The rear end of a robot's counterbalance cylinder swings on this pin, which overhangs from the turntable.

Zero is the turntable's faced boss, 126 mm across. It has a 50 mm H7 bore, 61 mm deep, and six M10 threads, 19 mm deep, on an 86 mm circle. The cylinder's eye begins 23 mm above the face. Its roller bearing, bore 40 mm and width 38 mm, is centred at 65 mm. Below the bearing the eye has a 60 mm hole. The far end of the counterbalance locates it sideways, so this bearing must float 0.5 mm each way. A 50 mm cap with an 11 mm centre hole keeps it on.

The pull reaches 55 kN in hot weather and always acts square to the pin. The cylinder swings through about 30°. One pin per robot, 1,000 robots a year.

An overhung pin is governed by bending. At the boss's face the moment is 55 kN × 65 mm = 3.6 kN m. Even if its flange carried nothing, the 50 mm shank would see 291 MPa there. Tempered 42CrMo4 takes that, so the pin is turned from bar, with seat and journal ground.

The shank is 60 mm long and 0.02 mm oversize, for a press fit. A flange 112 mm across and 20 mm thick spreads the moment onto the boss through six sunk M10 screws and stays 3 mm clear of the eye.

Above it a cone tapers from 56 to 50 mm inside the eye's 60 mm hole. At the journal's foot the lever is only 19.5 mm, which gives 171 MPa.

The journal is 39.98 mm in diameter and 39 mm long: the bearing slides on it and has 0.5 mm at each side. An M10 thread in the end holds the cap.

The model, in build123d:

```python
"""Pivot pin. z = 0 is the shank's inner end; the boss's face is at z = 60, and the journal points up."""

import math
from build123d import *

LEAD_IN = 1
BEARING_GRIP = 0.02
BEARING_SLIP = 0.02
PITCH = {3: 0.5, 4: 0.7, 5: 0.8, 6: 1, 8: 1.25, 10: 1.5, 12: 1.75, 16: 2, 24: 3}
TAP_DRILL = {3: 2.5, 4: 3.3, 5: 4.2, 6: 5, 8: 6.8, 10: 8.5, 12: 10.2, 16: 14, 24: 21}
CLEARANCE = {3: 3.4, 4: 4.5, 5: 5.5, 6: 6.6, 8: 9, 10: 11, 12: 13.5, 16: 17.5, 24: 26}
COUNTERBORE = {5: 10, 6: 11, 8: 15, 10: 18, 12: 20, 16: 26}
WASHER_BORE = {8: 17, 10: 22, 12: 25}
DRILL_POINT = 140
PIVOT_FACE = 200
PIVOT_SEAT = (50, 60)
PIVOT_FLANGE, PIVOT_SCREWS, PIVOT_FLOAT = (112, 20), (6, 10, 86), 0.5
PIN_D = 40
BALANCER_Z = 265
ROLLER = (40, 68, 38)  # cylindrical roller bearing SL04 5008
PIN_CAP = (50, 5)
CENTRE = [(0, 0)]
CUT = Mode.SUBTRACT


def polar(radius, angle, about=(0, 0)):
    return about[0] + radius * math.cos(math.radians(angle)), about[1] + radius * math.sin(math.radians(angle))


def ring(screws, about=(0, 0), start=0.5):
    """Places of (count, thread, circle); the first stands start pitches from X."""
    count, _, circle = screws
    return [polar(circle / 2, (k + start) * 360 / count, about) for k in range(count)]


def rounded(corners):
    """For each corner (x, y, radius) of a closed outline: where its arc starts, its middle, its end and its centre."""
    arcs = []
    for before, corner, after in zip([corners[-1], *corners], corners, [*corners[1:], corners[0]]):
        at, radius = Vector(*corner[:2]), sum(corner[2:])
        back, on = (Vector(*before[:2]) - at).normalized(), (Vector(*after[:2]) - at).normalized()
        if not radius:
            arcs.append((at, None, at, None))
            continue
        half, inward = math.acos(back.dot(on)) / 2, (back + on).normalized()
        centre = at + inward * (radius / math.sin(half))
        arcs.append((at + back * (radius / math.tan(half)), centre - inward * radius, at + on * (radius / math.tan(half)), centre))
    return arcs


def outline(corners):
    """A face of straight sides and rounded corners, looking up."""
    if sum(a[0] * b[1] - a[1] * b[0] for a, b in zip(corners, [*corners[1:], corners[0]])) < 0:
        corners = corners[::-1]
    arcs, sides = rounded(corners), []
    for (start, middle, end, _), following in zip(arcs, [*arcs[1:], arcs[0]]):
        if middle is not None:
            sides.append(Edge.make_three_point_arc(start, middle, end))
        if (following[0] - end).length > 1e-6:
            sides.append(Edge.make_line(end, following[0]))
    return Face(Wire(sides))


def turned(profile, at=CENTRE, on=Plane.XY, mode=Mode.ADD):
    """Revolves the outline (radius, z, corner radius) about each place."""
    solid = Solid.revolve(Plane.XZ * outline(profile), 360, Axis.Z)
    add([on * Pos(*place) * solid for place in at], mode=mode)


def point_of(d):
    return d / 2 / math.tan(math.radians(DRILL_POINT / 2))


def tap_drill(thread, pitch=None):
    return round(thread - pitch, 1) if pitch else TAP_DRILL[thread]


def run_out(thread, pitch=None):
    return 2 * (pitch or PITCH[thread])


def tapped(thread, mouth, depth, at=CENTRE, on=Plane.XY, pitch=None):
    """A blind thread of that signed depth, with the tap drill's hole beyond it."""
    way, core = math.copysign(1, depth), tap_drill(thread, pitch)
    end = mouth + depth + way * run_out(thread, pitch)
    turned([(0, mouth), (thread / 2, mouth), (thread / 2, mouth + depth), (core / 2, mouth + depth), (core / 2, end), (0, end + way * point_of(core))], at, on, CUT)


def counterbored(thread, mouth, head, end, at=CENTRE, on=Plane.XY, washer=False):
    wide, narrow = (WASHER_BORE if washer else COUNTERBORE)[thread] / 2, CLEARANCE[thread] / 2
    turned([(0, mouth), (wide, mouth), (wide, head), (narrow, head), (narrow, end), (0, end)], at, on, CUT)


PIVOT_SHOULDER = PIVOT_SEAT[1] + BALANCER_Z - ROLLER[2] / 2 - PIVOT_FACE - PIVOT_FLOAT
PIVOT_LENGTH = PIVOT_SHOULDER + ROLLER[2] + 2 * PIVOT_FLOAT  # the counterbalance's far end locates it sideways, and this bearing follows
PIVOT_COLLAR = PIVOT_SEAT[1] + PIVOT_FLANGE[1]
PIVOT_HEADS = PIVOT_COLLAR - PIVOT_SCREWS[1] - 1


def pivot_pin_profile():
    root, flange, journal, top = (PIVOT_SEAT[0] + BEARING_GRIP) / 2, PIVOT_FLANGE[0] / 2, (PIN_D - BEARING_SLIP) / 2, PIVOT_LENGTH
    return [(0, 0), (root - LEAD_IN, 0), (root, 2 * LEAD_IN), (root, PIVOT_SEAT[1]), (flange, PIVOT_SEAT[1]), (flange, PIVOT_COLLAR), (PIN_CAP[0] / 2 + 3, PIVOT_COLLAR),
            (PIN_CAP[0] / 2, PIVOT_SHOULDER), (journal, PIVOT_SHOULDER), (journal, top - LEAD_IN), (journal - LEAD_IN, top), (0, top)]


with BuildPart() as pin:
    turned(pivot_pin_profile())
    tapped(10, PIVOT_LENGTH, -18)
    counterbored(PIVOT_SCREWS[1], PIVOT_COLLAR, PIVOT_HEADS, PIVOT_SEAT[1], ring(PIVOT_SCREWS))

result = pin.part
```
